The base of a hand-pumped press carries its pump, valves and oil. Millimetres; origin on the bench under the ram's axis, x right, y back, z up.

1. Top at z 121, over a sole 1 thick; under 7.5 kg.
2. Ram cylinder on the axis: head 55 x 12, land 38 to depth 24, M36 x 1.5 to depth 39. The ram rests at z 14; its spring is 33.5 across.
3. Columns at (-41.5, 41.5) and (41.5, -41.5): pilots 23 x 2.5, studs M16 x 30, pulling 9.8 kN each.
4. Pump along y at x 85, z 27.5: sleeve M20 x 1.5, plug M22 x 1.5.
5. Lever shaft along x at y 25, z 25: housing 32, bearing 14. Its eccentric, of throw 3, drives the pump through a roller 25 across.
6. Valves M10 x 1 at x 85: inlet y -41, outlet -24, relief 0.
7. Release valve M20 x 1.5 from the front, x 69, z 54.
8. Gauge G1/4 at (85, 38).
9. 120 ml of oil, at 40 MPa past the pump.
10. 300 a year.
11. Lever's stop plate, 8 thick, on the right face, where it also holds the shaft's housing in: four M5 x 16 screws at y 5 and 45, z 11 and 39.
12. Tank cover, 3 thick, on top: four M4 x 12 screws at x 61 and 109, y -51 and 51.

The mass limit rules out steel: this block would weigh over 18 kg in it. 7075-T6 gives about 6.7 kg, and it is milled from solid because a casting could have pores in walls that hold 40 MPa.

The ram's chamber is a blind bore of 34.5. Its floor is 13 thick, which as a clamped disc sees 0.75 × 40 × (17.25 / 13)² = 53 MPa.

The tank is a pocket 36 x 72 with its floor at z 72, so all three valves are reached from above. A gallery 5 across at z 54 joins outlet, relief, release and gauge. From the gauge's riser two more drillings run at z 76, level with the cylinder's nose, so that air leaves the top of the chamber with the oil. The drillings are straight from outside faces, and four of them end in plugs. A 5 mm hole in the tank's floor floods the lever's shaft. Two M8 holes in the underside allow bolting down.

The model, in CadQuery:

```python
"""Block."""

from math import radians, tan

import cadquery as cq

UP, DOWN, RIGHT, LEFT, BACK, FRONT = (0, 0, 1), (0, 0, -1), (1, 0, 0), (-1, 0, 0), (0, 1, 0), (0, -1, 0)
EDGE = 0.5  # chamfer
FINE_EDGE = 0.3
MOUTH = 2 * FINE_EDGE  # a tapped or reamed hole is countersunk this much over its size
DRILL_POINT = 118
SEAL_LEAD_ANGLE = 30
SEAL_LEAD_L = 1.2
SEAL_MOUTH = 2 * SEAL_LEAD_L * tan(radians(SEAL_LEAD_ANGLE))
PITCH = {3: 0.5, 4: 0.7, 5: 0.8, 6: 1, 8: 1.25, 10: 1.5, 12: 1.75, 14: 2, 16: 2}  # ISO 261 coarse
FINE_PITCH = 1.5
PORT_PITCH = 1
SPARE_THREAD = 2.5  # millimetres tapped past a screw's tip
SPARE_DRILLED = 2.5  # pitches drilled past the tap
BLOCK_LEFT = -57
BLOCK_RIGHT = 115
BLOCK_FRONT = -78
BLOCK_BACK = 57
BLOCK_W, BLOCK_L = BLOCK_RIGHT - BLOCK_LEFT, BLOCK_BACK - BLOCK_FRONT
BLOCK_X, BLOCK_Y = (BLOCK_LEFT + BLOCK_RIGHT) / 2, (BLOCK_FRONT + BLOCK_BACK) / 2
BLOCK_H = 121
SLOPE_FOOT_Z = 85
SLOPE_TOP_Y = -57
BLOCK_CORNER = 3
BLOCK_EDGE = 1
GAUGE_Y = 38
SOLE_T = 1
BLOCK_Z = SOLE_T
ANCHOR_M = 8
ANCHOR_DEPTH = 16
ANCHOR_SPAN = 100
ANCHORS = [(BLOCK_X, BLOCK_Y + side * ANCHOR_SPAN / 2) for side in (-1, 1)]
PUMP_X = 85
TANK_W = 36
TANK_L = 72
TANK_Y = -15
TANK_FLOOR = 72
TANK_CORNER = 9
FLOOD_D = 5  # lets oil down to the eccentric
FLOOD_X = 93
FLOOD_Y = 11
TANK_GROOVE_W = 2.7
TANK_GROOVE_DEPTH = 1.5
TANK_GROOVE_OFFSET = 2.8
GALLERY_D = 5
GALLERY_Z = 54
GALLERY_END_X = 64
FEED_Z = 76  # at the top of the ram's chamber, so that no air stays in it
BRANCH_D = 4
DUCT_D = 3
PORT_M = 10
PORT_DEPTH = 10
PORT_DRILLED = 12.5
PORT_SPOT = 0.5  # the spot face that centres the washer
PORT_Z = TANK_FLOOR - PORT_SPOT
WASHER_D = 14
WASHER_T = 1
WASHER_PLAY = 0.2
PLUG_M = 8
PLUG_HEAD_H = 3
PLUG_RECESS_D = 13
PLUG_DRILLED = 23
PLUG_RECESS = PLUG_HEAD_H + WASHER_T
BACK_PLUGS = [(PUMP_X, BLOCK_BACK, GALLERY_Z), (0, BLOCK_BACK, FEED_Z)]
RIGHT_PLUGS = [(BLOCK_RIGHT, 0, GALLERY_Z), (BLOCK_RIGHT, GAUGE_Y, FEED_Z)]
PLUG_SEATS = [
    (cq.Vector(mouth) - cq.Vector(way) * PLUG_RECESS, way)
    for mouths, way in ((BACK_PLUGS, BACK), (RIGHT_PLUGS, RIGHT))
    for mouth in mouths
]
COVER_SCREW_M = 4
COVER_SCREW_DEPTH = 11
COVER_SCREW_X = 24
COVER_SCREW_Y = 51
COVER_SCREWS = [(x, y) for x in (-COVER_SCREW_X, COVER_SCREW_X) for y in (-COVER_SCREW_Y, COVER_SCREW_Y)]
FILLER_Y = -41
COLUMN_AT = 41.5  # from the ram's axis, in x and y
COLUMNS = [(-COLUMN_AT, COLUMN_AT), (COLUMN_AT, -COLUMN_AT)]
COLUMN_STUD_M = 16
COLUMN_STUD_L = 30
COLUMN_RECESS = 2.5
COLUMN_RECESS_D = 23  # bored H7, in block and crosshead
COLUMN_Z = BLOCK_H - COLUMN_RECESS
PISTON_D = 25
CYLINDER_D = 55
CYLINDER_H = 45
CYLINDER_NOSE_L = 6
CYLINDER_M = 36
CYLINDER_LAND_D = 38
CYLINDER_LAND_FROM = 21
CYLINDER_HEAD_FROM = 33
CHAMBER_D = CYLINDER_M - FINE_PITCH
CHAMBER_DEPTH = 107
CHAMBER_RECESS = CYLINDER_H - CYLINDER_HEAD_FROM
CHAMBER_BORED = CYLINDER_H - CYLINDER_LAND_FROM + EDGE
CHAMBER_TAPPED = CYLINDER_H - CYLINDER_NOSE_L + SPARE_THREAD
SHAFT_Y = 25
SHAFT_Z = 25
PLATE_T = 8
PLATE_SCREW_M = 5
PLATE_SCREW_L = 16
PLATE_SCREW_DEPTH = PLATE_SCREW_L - PLATE_T + SPARE_THREAD
PLATE_SCREW_Y = 20
PLATE_SCREW_Z = 14
PLATE_SCREWS = [(y, z) for y in (-PLATE_SCREW_Y, PLATE_SCREW_Y) for z in (-PLATE_SCREW_Z, PLATE_SCREW_Z)]
CRANK_ROOM_D = 32
CRANK_ROOM_W = 24
INNER_BEARING_D = 14
INNER_BEARING_BORED = 11.5
CRANK_FLOOR_X = PUMP_X - CRANK_ROOM_W / 2
HOUSING_HEAD_T = 3
HOUSING_RECESS_D = 37.5
PUMP_Z = 27.5  # in line with the roller
PUMP_DUCT_Z = 30  # high in the bore, so that air leaves with the oil
SLEEVE_Y = -17.5
SLEEVE_M = 20
SLEEVE_THREAD_TO = 12
SLEEVE_WASHER_T = 1.5
SLEEVE_FLOOR_Y = SLEEVE_Y - SLEEVE_WASHER_T
PUMP_ROOM_Y = SLEEVE_Y + SLEEVE_THREAD_TO - EDGE  # a deep socket takes the whole hexagon
SLEEVE_TAPPED_Y = -16.5
PUMP_PLUG_M = 22
PUMP_PLUG_SHANK = 14
PUMP_PLUG_WASHER_T = 1.5
PUMP_PLUG_RECESS_D = 28
PUMP_PLUG_RECESS = 3.5  # keeps the plug's tip clear of the roller
PUMP_PLUG_TAPPED = PUMP_PLUG_RECESS - PUMP_PLUG_WASHER_T + PUMP_PLUG_SHANK + SPARE_THREAD
PUMP_PLUG_SEAT = (PUMP_X, BLOCK_BACK - PUMP_PLUG_RECESS, PUMP_Z)
VALVE_BORE = 8
INLET_FLOOR_Z = 28
INLET_POCKET_D = 5.2
INLET_POCKET_Z = 19
OUTLET_Y = -24
OUTLET_FLOOR_Z = 41
OUTLET_SEAT_H = 6
VALVE_PORTS = INLET_PORT, OUTLET_PORT, RELIEF_PORT = [(PUMP_X, y, PORT_Z) for y in (FILLER_Y, OUTLET_Y, 0)]
RELEASE_X = 69
RETURN_X = 71
RETURN_Y = -39
RELEASE_M = 20
RELEASE_SHANK = 13
RELEASE_DRILLED = 18.5
RELEASE_LAND_D = 14.5
RELEASE_L = 46
G_D = 13.16
G_CORE_D = 11.8
G_DEPTH = 13
G_DRILLED = 16


def point_length(d, angle=DRILL_POINT):
    """How far a drill's point runs ahead of the diameter d."""
    return d / 2 / tan(radians(angle / 2))


def turned(at, way, *corners):
    """A turned shape that starts at a point and runs that way, from corners (diameter, z)."""
    shape = (
        cq.Workplane("XZ")
        .polyline([(d / 2, z) for d, z in corners])
        .close()
        .revolve(360, (0, 0, 0), (0, 1, 0))
    )
    return cq.Workplane(obj=shape.val().moved(cq.Plane(at, normal=way).location))


def drill(at, way, *steps, flat=False):
    """A stepped hole; each step is (diameter, depth). It ends in a drill's point unless it is flat."""
    corners, z = [(0, 0)], 0
    for d, depth in steps:
        corners += [(d, z), (d, depth)]
        z = depth
    point = 0 if flat else point_length(steps[-1][0])
    return turned(at, way, *corners, (0, z + point))


def tapped(m, depth):
    """The steps of a blind hole with a coarse thread."""
    return (m, depth), (m - PITCH[m], depth + SPARE_DRILLED * PITCH[m])


def seal_lead_in(at, way, d):
    """The cone that eases an O-ring into a bore."""
    return turned(at, way, (0, 0), (d + SEAL_MOUTH, 0), (d, SEAL_LEAD_L), (0, SEAL_LEAD_L))


def countersink(at, way, d):
    """A cone of 90 degrees."""
    return turned(at, way, (0, 0), (d, 0), (0, d / 2))


def tapped_hole(at, way, m, depth):
    return drill(at, way, *tapped(m, depth)).union(countersink(at, way, m + MOUTH))


def tank_outline(margin, z):
    """The sketch of the tank's mouth, wider all round by that margin."""
    outline = (
        cq.Sketch()
        .rect(TANK_W + 2 * margin, TANK_L + 2 * margin)
        .vertices()
        .fillet(TANK_CORNER + margin)
    )
    return cq.Workplane("XY", origin=(PUMP_X, TANK_Y, z)).placeSketch(outline)


slope = (
    cq.Workplane("YZ", origin=(BLOCK_LEFT, 0, 0))
    .polyline([(BLOCK_FRONT, SLOPE_FOOT_Z), (SLOPE_TOP_Y, BLOCK_H), (BLOCK_FRONT, BLOCK_H)])
    .close()
    .extrude(BLOCK_W)
)
slope_middle = (BLOCK_X, (BLOCK_FRONT + SLOPE_TOP_Y) / 2, (SLOPE_FOOT_Z + BLOCK_H) / 2)
port = (PORT_M, PORT_DEPTH), (PORT_M - PORT_PITCH, PORT_DRILLED)
plugged = (PLUG_RECESS_D, PLUG_RECESS), (PLUG_M, PLUG_RECESS + PORT_DEPTH), (PLUG_M - PORT_PITCH, PLUG_DRILLED)

block = (
    cq.Workplane("XY", origin=(BLOCK_LEFT, BLOCK_FRONT, BLOCK_Z))
    .box(BLOCK_W, BLOCK_L, BLOCK_H - BLOCK_Z, centered=False)
    .edges("|Z")
    .chamfer(BLOCK_CORNER)
    .faces("|Z")
    .edges()
    .chamfer(BLOCK_EDGE)
    .cut(slope)
    .faces(cq.selectors.NearestToPointSelector(slope_middle))
    .edges("<X or >X")
    .chamfer(BLOCK_EDGE)
)
for x, y in COLUMNS:
    block = block.cut(drill((x, y, BLOCK_H), DOWN, (COLUMN_RECESS_D, COLUMN_RECESS), flat=True))
    block = block.cut(tapped_hole((x, y, COLUMN_Z), DOWN, COLUMN_STUD_M, COLUMN_STUD_L + SPARE_THREAD))
block = block.faces(">Z").edges("%CIRCLE").chamfer(FINE_EDGE)

# Anchor holes
for x, y in ANCHORS:
    block = block.cut(tapped_hole((x, y, BLOCK_Z), UP, ANCHOR_M, ANCHOR_DEPTH))

# The cylinder's seat, and the ram's chamber under it
chamber = drill(
    (0, 0, BLOCK_H), DOWN,
    (CYLINDER_D, CHAMBER_RECESS),
    (CYLINDER_LAND_D, CHAMBER_BORED),
    (CYLINDER_M, CHAMBER_TAPPED),
    (CHAMBER_D, CHAMBER_DEPTH),
    flat=True,
)
block = (
    block.cut(chamber)
    .faces(">Z")
    .edges("%CIRCLE")
    .edges(cq.selectors.RadiusNthSelector(-1))
    .chamfer(EDGE)
    .cut(seal_lead_in((0, 0, BLOCK_H - CHAMBER_RECESS), DOWN, CYLINDER_LAND_D))
)

# Tank, the groove of its O-ring, and the hole that floods the eccentric
block = block.cut(tank_outline(0, TANK_FLOOR).extrude(BLOCK_H - TANK_FLOOR))
outer, inner = (
    tank_outline(TANK_GROOVE_OFFSET + side * TANK_GROOVE_W / 2, BLOCK_H).extrude(-TANK_GROOVE_DEPTH)
    for side in (1, -1)
)
block = block.cut(outer.cut(inner))
for x, y in COVER_SCREWS:
    block = block.cut(tapped_hole((PUMP_X + x, y, BLOCK_H), DOWN, COVER_SCREW_M, COVER_SCREW_DEPTH))
block = block.cut(drill((FLOOD_X, FLOOD_Y, TANK_FLOOR), DOWN, (FLOOD_D, TANK_FLOOR - PUMP_Z)))

# Pump bore from the back, shaft bore from the right
pump_bore = drill(
    (PUMP_X, BLOCK_BACK, PUMP_Z), FRONT,
    (PUMP_PLUG_RECESS_D, PUMP_PLUG_RECESS),
    (PUMP_PLUG_M, PUMP_PLUG_TAPPED),
    (PUMP_PLUG_M - FINE_PITCH, BLOCK_BACK - PUMP_ROOM_Y),
    (SLEEVE_M, BLOCK_BACK - SLEEVE_TAPPED_Y),
    (SLEEVE_M - FINE_PITCH, BLOCK_BACK - SLEEVE_FLOOR_Y),
    flat=True,
)
shaft_bore = drill(
    (BLOCK_RIGHT, SHAFT_Y, SHAFT_Z), LEFT,
    (HOUSING_RECESS_D, HOUSING_HEAD_T),
    (CRANK_ROOM_D, BLOCK_RIGHT - CRANK_FLOOR_X),
    (INNER_BEARING_D, BLOCK_RIGHT - CRANK_FLOOR_X + INNER_BEARING_BORED),
    flat=True,
)
block = (
    block.cut(pump_bore)
    .cut(drill((PUMP_X, SLEEVE_FLOOR_Y, PUMP_DUCT_Z), FRONT, (DUCT_D, SLEEVE_FLOOR_Y - FILLER_Y)))
    .cut(shaft_bore)
    .cut(countersink(PUMP_PLUG_SEAT, FRONT, PUMP_PLUG_M + MOUTH))
    .cut(countersink((CRANK_FLOOR_X, SHAFT_Y, SHAFT_Z), LEFT, INNER_BEARING_D + MOUTH))
    .cut(seal_lead_in((BLOCK_RIGHT - HOUSING_HEAD_T, SHAFT_Y, SHAFT_Z), LEFT, CRANK_ROOM_D))
)
for y, z in PLATE_SCREWS:
    block = block.cut(tapped_hole((BLOCK_RIGHT, SHAFT_Y + y, SHAFT_Z + z), LEFT, PLATE_SCREW_M, PLATE_SCREW_DEPTH))

# Inlet, outlet and relief ports in the tank's floor
inlet = drill(
    INLET_PORT, DOWN,
    *port,
    (VALVE_BORE, PORT_Z - INLET_FLOOR_Z),
    (INLET_POCKET_D, PORT_Z - INLET_POCKET_Z),
)
outlet = drill(
    OUTLET_PORT, DOWN,
    (PORT_M, PORT_DEPTH),
    (PORT_M - PORT_PITCH, PORT_Z - OUTLET_FLOOR_Z - OUTLET_SEAT_H),
    (VALVE_BORE, PORT_Z - OUTLET_FLOOR_Z),
    (DUCT_D, PORT_Z - PUMP_DUCT_Z + EDGE),
)
relief = drill(RELIEF_PORT, DOWN, *port, (DUCT_D, PORT_Z - GALLERY_Z))
block = block.cut(inlet).cut(outlet).cut(relief)
for mouth in VALVE_PORTS:
    block = block.cut(drill(mouth, UP, (WASHER_D + WASHER_PLAY, PORT_SPOT), flat=True))
    block = block.cut(countersink(mouth, DOWN, PORT_M + MOUTH))

# Pressure gallery from the outlet valve to release and gauge, and from the gauge's riser to the ram
gauge = (PUMP_X, GAUGE_Y, BLOCK_H)
block = (
    block.cut(drill(BACK_PLUGS[0], FRONT, *plugged, (GALLERY_D, BLOCK_BACK - OUTLET_Y)))
    .cut(drill(RIGHT_PLUGS[0], LEFT, *plugged, (GALLERY_D, BLOCK_RIGHT - GALLERY_END_X)))
    .cut(drill(BACK_PLUGS[1], FRONT, *plugged, (GALLERY_D, BLOCK_BACK - PISTON_D / 2)))
    .cut(drill(RIGHT_PLUGS[1], LEFT, *plugged, (GALLERY_D, BLOCK_RIGHT)))
    .cut(drill(gauge, DOWN, (G_D, G_DEPTH), (G_CORE_D, G_DRILLED), (GALLERY_D, BLOCK_H - GALLERY_Z)))
    .cut(countersink(gauge, DOWN, G_D + MOUTH))
)
for seat, outward in PLUG_SEATS:
    block = block.cut(countersink(seat, cq.Vector(outward) * -1, PLUG_M + MOUTH))

# Release valve's cavity and its return to the tank
release = drill(
    (RELEASE_X, BLOCK_FRONT, GALLERY_Z), BACK,
    (RELEASE_M, RELEASE_SHANK + SPARE_THREAD),
    (RELEASE_M - FINE_PITCH, RELEASE_DRILLED),
    (RELEASE_LAND_D, RELEASE_L + WASHER_T),
    (DUCT_D, -BLOCK_FRONT),
)
block = (
    block.cut(release)
    .cut(countersink((RELEASE_X, BLOCK_FRONT, GALLERY_Z), BACK, RELEASE_M + MOUTH))
    .cut(seal_lead_in((RELEASE_X, BLOCK_FRONT + RELEASE_DRILLED, GALLERY_Z), BACK, RELEASE_LAND_D))
    .cut(drill((RETURN_X, RETURN_Y, TANK_FLOOR), DOWN, (BRANCH_D, TANK_FLOOR - GALLERY_Z)))
)

result = block
```
